This panel closes the right side of a robot base (facing forward) and the right half of its rear, and comes off for battery service. Positions are behind the axle, or from the centre line on the rear, then above the floor, in mm. The faces lie 280 from the centre line and 400 behind the axle, with a shared R60 corner; neighbours start at -151 and, on the rear, 1 past the middle, and a cabinet at 293. The frame takes M4 screws at -138/64, -138/272, 159/64 and, on the rear, 128/64. The panel carries a bonded wheel bulge (radius 122 about 0/118, open below), a sunk stop button (window 50 x 46 at 288/252), 22.3 mm switches at 170/252, 215/252 and 215/205, M18 sensors on the rear at 200/200 and 200/150, a charging contact at 45/160, a lamp round the corner, 56 to 76 up, and a bonded rubber safety edge along the foot, from 140 behind the axle round to the rear's middle, 29 to 55 up, whose lead goes in through a 6 mm hole at 200/43. 120 a year.

One sheet goes round the corner, so a fitter removes four screws and has the side open. Two flat panels would put a seam through the lamp.

- Material: DC01, 1.52 mm. It takes welding for the stop button's recess, and powder coat.
- Process: every opening is laser cut in the flat, about 801 mm long, then the corner is rolled to R60 outside. At 120 a year this needs no press tool.
- Height: 29 to 289 mm, which leaves 4 mm under the cabinet. Gaps of 2 mm to the front neighbour and at the rear's middle let each panel come off by itself.
- The wheel opening runs out at the lower edge, as the bulge does.
- The lamp's window is 20 mm high and crosses the bend.

CAD program (build123d, mm):

```python
"""Far cover: the robot's right side. x runs to the rear from the axle, y to the right from the centre line, z up from the floor."""

import math
from dataclasses import dataclass
from types import SimpleNamespace as Sizes
from build123d import *

SKIN = 1.52
CLEAR = {2.5: 2.9, 3: 3.4, 4: 4.5, 5: 5.5, 6: 6.6, 8: 9}
POINT = 0.3  # height of a 118 degree drill's point, in diameters
PANEL_HOLE = 22.3  # IEC 60947-5-1
HALF_LENGTH, HALF_WIDTH, CORNER = 400, 280, 60
CORNER_X, CORNER_Y = HALF_LENGTH - CORNER, HALF_WIDTH - CORNER
SKIRT_Z, COVER_TOP, COVER_SEAM, SEAM = 29, 289, -151, 2
SLOT_END = -164
LENS = Sizes(low=56, high=76, leg=80, slant=8, lap=5, t=3)
ARCH = Sizes(z=118, r=122, face_r=103, proud=18, foot_r=119.5, flange=128, t=3, blend=3)
STOP = Sizes(x=288, z=252, w=50, h=46, deep=22)
FLAP = Sizes(x=178, z=253, w=52, h=54, screws=42, deep=16, lap=5, room=40, floor=3, socket=16)
KEY_X, START_X, RELEASE_Z = 170, 215, 205  # far side
SENSOR = Sizes(d=18, l=34, y=200, sonar_z=200, dock_z=150)  # in the rear face
DOCK = Sizes(y=45, z=160, w=40, h=60, t=10, screws=44, hole=12)
END_SCREW_Y, LOW_SCREW_Z, HIGH_SCREW_Z = 128, 64, 272
FRONT_WEB = SLOT_END
REAR_WEB = 133
WEB_SCREW = 26
LEAD_HOLE = 6
BUMPER_LEAD = (200, 43)
UP = (0, 0, 1)


def at(x, y, z, way=UP, x_dir=None):
    return (Plane((x, y, z), x_dir=x_dir, z_dir=way) if x_dir else Plane((x, y, z), z_dir=way)).location


def half_section(profile):
    return Face(Wire.make_polygon([(d / 2, 0, z) for d, z in profile]))


def drill(holes):
    cutters = []
    for h in holes:
        end = -h.depth - 0.3 * h.through
        if h.sink:
            mouth = [(h.sink, 0.3), (h.sink, 0), (h.d, (h.d - h.sink) / 2)]
        elif h.counter:
            mouth = [(h.counter, 0.3), (h.counter, -h.counter_depth), (h.d, -h.counter_depth)]
        elif h.tap and not h.through:
            mouth = [(h.tap, 0.3), (h.tap, -h.tap_depth), (h.d, -h.tap_depth)]
        else:
            mouth = [(h.tap or h.d, 0.3)]
        foot = [(mouth[-1][0], end), (0, end if h.through else end - POINT * h.d)]
        cutters.append(h.place * Solid.revolve(half_section([(0, 0.3), *mouth, *foot]), 360, Axis.Z))
    if cutters:
        add(cutters, mode=Mode.SUBTRACT)


@dataclass(frozen=True)
class Fold:
    """A bend about the line from start to end, the middle of its allowance; what lies to its right is folded."""
    start: tuple
    end: tuple
    angle: float
    radius: float


@dataclass(frozen=True)
class Sheet:
    """A flat blank, its folds, the plane of its underside in the piece, the holes that are drilled after folding, and those left until after welding."""
    blank: Sketch
    t: float
    plane: Plane
    folds: tuple = ()
    holes: tuple = ()
    base: tuple = (0, 0)
    late: tuple = ()


def k_factor(radius, t):
    return 0.38 if radius <= t else 0.43 if radius <= 3 * t else 0.5


def allowance(radius, t, angle=90):
    return math.radians(abs(angle)) * (radius + k_factor(radius, t) * t)


def across_x(x, y0, y1, angle, radius, side=1):
    """A fold along y that turns what lies beyond x, on that side."""
    return Fold((x, y0), (x, y1), angle, radius) if side > 0 else Fold((x, y1), (x, y0), angle, radius)


def patch(x0, x1, y0, y1, r=0, mode=Mode.ADD):
    with Locations(((x0 + x1) / 2, (y0 + y1) / 2)):
        RectangleRounded(abs(x1 - x0), abs(y1 - y0), r, mode=mode) if r else Rectangle(abs(x1 - x0), abs(y1 - y0), mode=mode)


def outline(points, mode=Mode.ADD):
    area = sum(a[0] * b[1] - a[1] * b[0] for a, b in zip(points, points[1:] + points[:1]))
    Polygon(*(points if area > 0 else points[::-1]), align=None, mode=mode)


def pierce(points, d):
    with Locations(*points):
        Circle(d / 2, mode=Mode.SUBTRACT)


SIDES = (-1, 1)


def flat_places(points, z, way=UP):
    return [at(x, y, z, way, (1, 0, 0)) for x, y in points]


def web_side_screws(web, y):
    heights = (LOW_SCREW_Z, HIGH_SCREW_Z) if web == FRONT_WEB else (LOW_SCREW_Z,)
    return [at(web + WEB_SCREW, y, z, (0, math.copysign(1, y), 0)) for z in heights]


WRAP = allowance(CORNER - SKIN, SKIN)


def lens_window(side, start):
    """The window that wraps a corner which begins at `start` in the flat."""
    a, b = start - LENS.leg, start + WRAP + LENS.leg
    outline([(side * u, z) for u, z in ((a, LENS.low), (b, LENS.low), (b - LENS.slant, LENS.high), (a + LENS.slant, LENS.high))], Mode.SUBTRACT)


def dock_screws(z):
    return flat_places([(0, side * DOCK.screws / 2) for side in SIDES], z)


def side_cover_sheet(side):
    """From the seam, round the rear corner, to the middle of the rear; the near one has the flap, the far one the switches."""
    def round_to_rear(y):
        return side * (CORNER_X + WRAP + CORNER_Y - y)

    with BuildSketch() as blank:
        patch(side * (COVER_SEAM + SEAM), round_to_rear(SEAM / 2), SKIRT_Z, COVER_TOP)
        patch(-ARCH.r, ARCH.r, 0, ARCH.z, mode=Mode.SUBTRACT)
        pierce([(0, ARCH.z)], 2 * ARCH.r)
        lens_window(side, CORNER_X)
        patch(side * (STOP.x - STOP.w / 2), side * (STOP.x + STOP.w / 2), STOP.z - STOP.h / 2, STOP.z + STOP.h / 2, 4, Mode.SUBTRACT)
        if side < 0:
            with Locations((-FLAP.x, FLAP.z)):
                RectangleRounded(FLAP.w + 0.6, FLAP.h + 0.6, 3.3, mode=Mode.SUBTRACT)
        else:
            pierce([(KEY_X, STOP.z), (START_X, STOP.z), (START_X, RELEASE_Z)], PANEL_HOLE)
            pierce([(round_to_rear(SENSOR.y), SENSOR.dock_z)], SENSOR.d + 0.3)
        pierce([(round_to_rear(SENSOR.y), SENSOR.sonar_z)], SENSOR.d + 0.3)
        pierce([(side * BUMPER_LEAD[0], BUMPER_LEAD[1])], LEAD_HOLE)
        pierce([(round_to_rear(DOCK.y), DOCK.z)], DOCK.hole)
        pierce([(round_to_rear(DOCK.y), DOCK.z + p.position.Y) for p in dock_screws(0)], CLEAR[3])
        screws = web_side_screws(FRONT_WEB, 1) + web_side_screws(REAR_WEB, 1)
        pierce([(side * p.position.X, p.position.Z) for p in screws] + [(round_to_rear(END_SCREW_Y), LOW_SCREW_Z)], CLEAR[4])
    fold = across_x(side * (CORNER_X + WRAP / 2), SKIRT_Z, COVER_TOP, 90, CORNER - SKIN, side)
    return Sheet(blank.sketch, SKIN, Plane((0, side * HALF_WIDTH, 0), x_dir=(side, 0, 0), z_dir=(0, -side, 0)), [fold], base=(side * 200, 150))


sheet = side_cover_sheet(1)

t, blank, zones = sheet.t, sheet.blank.faces()[0], []
for fold in sheet.folds:
    a, b, width = Vector(fold.start), Vector(fold.end), allowance(fold.radius, t, fold.angle)
    along = (b - a).normalized()
    frame = Plane(a, x_dir=along.cross(Vector(UP)), z_dir=UP).location * Pos(-width / 2, 0)
    zones.append((fold, frame, width, frame * Pos(width / 2, (b - a).length / 2) * Face.make_rect(width, (b - a).length)))
flats = Compound([blank]).cut(*[z[3] for z in zones]).faces() if zones else [blank]
todo, solids = [(min(flats, key=lambda f: f.distance_to(Vector(sheet.base))), sheet.plane.location)], []
left = [f for f in flats if f is not todo[0][0]]
while todo:
    flat, place = todo.pop()
    solids.append(place * Solid.extrude(flat, (0, 0, t)))
    for fold, frame, width, zone in [z for z in zones if flat.distance_to(z[1] * Edge.make_line((0, 1), (0, z[3].area / z[2] - 1))) < 0.001]:
        zones = [z for z in zones if z[0] is not fold]
        pivot = Axis((0, 0, t + fold.radius if fold.angle > 0 else -fold.radius), (0, -1 if fold.angle > 0 else 1, 0))
        for strip in (Compound([blank]) & zone).faces():
            box = (frame.inverse() * strip).bounding_box()
            section = Face(Wire.make_polygon([(0, box.min.Y, 0), (0, box.max.Y, 0), (0, box.max.Y, t), (0, box.min.Y, t)]))
            solids.append(place * frame * Solid.revolve(section, abs(fold.angle), pivot))
        onward = place * frame * Pos(pivot.position) * Rot(0, -fold.angle, 0) * Pos(-pivot.position) * Pos(-width, 0) * frame.inverse()
        for x, lies in ((0, place), (width, onward)):
            beside = [f for f in left if f.distance_to(frame * Edge.make_line((x, 1), (x, zone.area / width - 1))) < 0.001]
            left = [f for f in left if all(f is not g for g in beside)]
            todo += [(f, lies) for f in beside]
with BuildPart() as piece:
    add(solids)
    drill([*sheet.holes, *sheet.late])

result = piece.part
```
